This wheel is the larger half of a compound gear in a thin aircraft servo. It takes 21 mN·m at stall, at up to 950 rpm, in grease.

It is driven by a hardened steel pinion of seven teeth, module 0.3, profile shift +0.6, 4.35 mm away; the ratio is 7:22. It must turn as one with its own hardened steel pinion, whose end is cut down to seven stub teeth, 2.4 mm across and 1 mm long, below a shoulder of full teeth.

The body leaves a radius of 3.55 mm round its axis. Centre distances vary a little with the moulded body, and the mesh must not bind. 30,000 are needed a year.

With 22 teeth of module 0.3 and the pinion's shift taken back, the wheel reaches a radius of 3.42 mm and clears the body. I make it 1 mm wide, the full length of the stub.

The tooth force is modest: 21 mN·m at a pitch radius of 3.3 mm is 6.4 N. Brass C360 turns and hobs cleanly and runs well against hardened steel. Contact stress at stall is still high for brass, so wear needs an endurance test.

The bore is 2.37 mm, 0.03 mm under the stub. Pressed on, the stub's hard teeth bite into the brass like a knurl, so no key is needed, and the shoulder sets the depth. A 0.1 mm chamfer at one end of the bore starts the press.

All the backlash, 0.045 mm, comes off this wheel's teeth, so the small pinion keeps its full thickness.

CAD program (FreeCAD, mm):

```python
"""Third wheel."""

import math
import FreeCAD as App
import Part
from FreeCAD import Vector

MESHES = [(0.15, 11, 35), (0.3, 7, 22), (0.3, 7, 22), (0.3, 7, 22), (0.3, 7, 23)]
SHIFTS = [0.2, 0.6, 0.6, 0.6, 0.6]  # pinions are shifted out, clear of undercut, and wheels in
WHEEL_ADDENDA = [0.9, 1, 1, 1, 0.95]
DEDENDA = [1.4, 1.25, 1.25, 1.25, 1.25]
BACKLASH = [0.045, 0.045, 0.045, 0.03, 0.04]  # all of it comes off the wheel; the last two meshes, which set the output's play, have the least
CENTRES = [module * (pinion + wheel) / 2 for module, pinion, wheel in MESHES]
WHEEL_R = [module * (wheel / 2 + addendum - shift) for (module, _, wheel), addendum, shift in zip(MESHES, WHEEL_ADDENDA, SHIFTS)]
A_X = CENTRES[4]  # pin of the fourth gear
B_X = A_X + CENTRES[3]  # pin of the first and third gears
C_X = B_X + CENTRES[2]  # pin of the second gear
GEARS = [(B_X, 0.15, 2.9, 0.8), (C_X, 2.25, 6.25, 0.6), (B_X, 6.15, 3.2, 1), (A_X, 4.7, -0.3, 1.4)]
WHEEL_SEAT_D, WHEEL_GRIP, WHEEL_LEAD_IN = 2.4, 0.03, 0.1


def polar(radius, degrees):
    return Vector(radius * math.cos(math.radians(degrees)), radius * math.sin(math.radians(degrees)), 0)


def teeth(module, count, shift, root, tip, backlash=0):
    """A 20 degree involute gear with one tooth on +X and fully round roots."""
    pressure = math.radians(20)
    pitch = module * count / 2
    base = pitch * math.cos(pressure)
    thickness = module * (math.pi / 2 + 2 * shift * math.tan(pressure)) - backlash
    foot, step = max(root + module / 5, base), 360 / count

    def half(radius):
        angle = math.acos(min(base / radius, 1))
        return math.degrees(thickness / (2 * pitch) + math.tan(pressure) - pressure - math.tan(angle) + angle)

    # A flank that starts on the base circle bends sharply there, and takes two arcs
    arcs = [[foot + share * (tip - foot) for share in shares] for shares in ([(0, 0.1, 0.3), (0.3, 0.65, 1)] if foot == base else [(0, 0.5, 1)])]
    outline = []
    for a in (k * step for k in range(count)):
        for radii in arcs:
            outline.append(Part.Arc(*(polar(r, a - half(r)) for r in radii)))
        outline.append(Part.LineSegment(polar(tip, a - half(tip)), polar(tip, a + half(tip))))
        for radii in reversed(arcs):
            outline.append(Part.Arc(*(polar(r, a + half(r)) for r in reversed(radii))))
        outline.append(Part.Arc(polar(foot, a + half(foot)), polar(root, a + step / 2), polar(foot, a + step - half(foot))))
    return Part.Face(Part.Wire([curve.toShape() for curve in outline]))


def wheel(mesh):
    module, _, count = MESHES[mesh]
    return teeth(module, count, -SHIFTS[mesh], module * (count / 2 - SHIFTS[mesh] - DEDENDA[mesh]), WHEEL_R[mesh], BACKLASH[mesh])


def seat(shape, d, places, mouth, floor, lead_in):
    """Round seats from Z = mouth to Z = floor, each with a lead-in."""
    inward = Vector(0, 0, -1 if floor < mouth else 1)
    for x, y in places:
        place = Vector(x, y, mouth)
        shape = shape.cut(Part.makeCylinder(d / 2, abs(floor - mouth), place, inward))
        shape = shape.cut(Part.makeCone(d / 2 + lead_in, d / 2, lead_in, place, inward))
    return shape


stage = 2

width = GEARS[stage][3]
gear = wheel(stage).extrude(Vector(0, 0, width))
gear = seat(gear, WHEEL_SEAT_D - WHEEL_GRIP, [(0, 0)], width, 0, WHEEL_LEAD_IN)

result = gear
Part.show(result)
```
